- Balls of 40 mm arch across a hopper's round throat and stop flowing. This part rides on the feed rotor below and breaks the arches.
- Datum: the rotor's flat top, on its axis. The throat has a radius of 63 mm and lies 30 to 46 mm above; the hopper widens over it.
- Fixing point: a 2.9 mm screw with a 10 mm washer, 13.5 mm from the axis.
- Nibs 2.3 mm high stand round the screw. Two leave a slot of 2.7 mm, centred 3.75 mm from the screw toward the axis and 7 mm behind it in the sense of the turn. A third has its face 5.1 mm ahead of the screw.
- The rotor turns clockwise, seen from above, at 24 rpm with up to 0.8 N m. If the part catches, it must give and not crush balls.
- 6,000 a year.

It has to reach well above the throat and yield when it catches, which suits a single bent wire. I take 2.5 mm stainless spring wire. An eye of 3.75 mm centre-line radius goes round the screw under the washer, and its 9 mm tail lies in the slot, so the eye cannot turn.

A knee of 5 mm radius lifts the arm to 70°. The arm is 95 mm long and ends about 100 mm above the rotor, 47 mm from the axis: inside the throat's radius, and far above the arch. At that radius the full 0.8 N m is 17 N. The wire then sees 17 x 95 / 1.53 mm³ = 1,050 MPa, so it must be hard spring wire, and the tip gives by 13 mm or more. Lower down it is stiffer: at the foot of the throat the arm is 25 mm from the axis and 27 mm from the knee, so a ball caught there takes up to 0.8 N m / 25 mm = 32 N, and the wire gives by less than 2 mm. Whether a ball bears 32 N from a 2.5 mm wire must be tried before the part is released; if not, the motor's torque has to be limited further. The end curls back through 190°, so that balls coming down meet a round bend. Its cut face looks down, where a ball below can still touch it, and the eye's cut end stands out a little past the washer. Both ends are drawn sharp and must be deburred.

CAD program (FreeCAD, mm):

```python
"""Stirring spring. About its eye. The arm leans out through the hopper's throat and breaks the arches that the balls build there."""

import math
import FreeCAD as App
import Part
from FreeCAD import Vector

STIRRER_WIRE = 2.5
STIRRER_EYE, STIRRER_HOOK, STIRRER_TAIL, STIRRER_ARM = 3.75, 3, 9, 95
STIRRER_BEND, STIRRER_RISE, STIRRER_CURL = 5, 70, 190  # the radius of knee and tip, and their angles


def polar(r, angle, centre=(0, 0)):
    return centre[0] + r * math.cos(math.radians(angle)), centre[1] + r * math.sin(math.radians(angle))


middle, x = STIRRER_WIRE / 2, -STIRRER_EYE


def bend(centre, start, angle):
    return Part.Arc(*(Vector(x, *polar(STIRRER_BEND, start + angle * t, centre)) for t in (0, 0.5, 1)))


hook = Part.LineSegment(Vector(-x, STIRRER_HOOK, middle), Vector(-x, 0, middle))
eye = Part.Arc(Vector(-x, 0, middle), Vector(0, x, middle), Vector(x, 0, middle))
tail = Part.LineSegment(Vector(x, 0, middle), Vector(x, STIRRER_TAIL, middle))
knee = bend((STIRRER_TAIL, middle + STIRRER_BEND), -90, STIRRER_RISE)
tip = knee.EndPoint + Vector(0, *polar(STIRRER_ARM, STIRRER_RISE))
arm = Part.LineSegment(knee.EndPoint, tip)
curl = bend(polar(STIRRER_BEND, STIRRER_RISE + 90, (tip.y, tip.z)), STIRRER_RISE - 90, STIRRER_CURL)
path = Part.Wire([curve.toShape() for curve in (hook, eye, tail, knee, arm, curl)])

profile = Part.Wire([Part.Circle(Vector(-x, STIRRER_HOOK, middle), Vector(0, -1, 0), middle).toShape()])
spring = path.makePipeShell([profile], True, False)

result = spring
Part.show(result)
```
